Under a fire exit door there is a 4 mm gap to a flat steel threshold. Close it against smoke with a strip that travels with the leaf.

The leaf's lower edge is a steel channel, open downward: 40.2 mm wide inside, 938.8 mm long, 16.8 mm deep, with 1.2 mm radii in its inner corners. The strip is to be fixed inside it, on the flange next to the push face, and must not stick out past the leaf's faces.

Each time the door opens, the strip slides off the threshold, and it climbs back over a sloped edge on closing. A closer does that work, so drag has to stay slight. Expect grit, water and frost. One a door, 3,000 a year.

Extruded silicone suits a strip that must stay flexible in frost, and a constant section only has to be cut to the channel's 938.8 mm.

The upper part is a band 2 mm thick and 10 mm high, glued to the flange. It ends 14 mm up inside the channel, below the corner radius that begins at 15.6 mm, so it lies flat.

Below the band the section tapers to a lip 0.6 mm thick. The lip stands 4.8 mm below the leaf, across a 4 mm gap, so 0.8 mm of it is bent over: 17% of its reach. It is thin from 2 mm inside the channel down to its tip, which gives it 6.8 mm of free length to bend as the leaf closes, and keeps the drag on the closer low.

The lip continues the band's glued face, so it hangs close to the flange and well inside the leaf's faces.

CAD program (CadQuery, mm):

```python
"""Bottom seal. y = 0 is the leaf's lower edge, and +y points down; x = 0 is the glued face, and z runs along the channel."""

import cadquery as cq

FRAME_W = 1020
FACE = 50
STOP = 16
JAMB_X = FRAME_W / 2 - FACE
WIPER_H = 4.8
GAP = 3
SKIN_T = 1.2
EDGE_X = JAMB_X + STOP - GAP
CORE_X = EDGE_X - 2 * SKIN_T


strip = (
    cq.Workplane("XY")
    .polyline([(0, -14), (2, -14), (2, -4), (0.6, -2), (0.6, WIPER_H), (0, WIPER_H)])
    .close()
    .extrude(2 * (CORE_X - SKIN_T))
)

result = strip
```
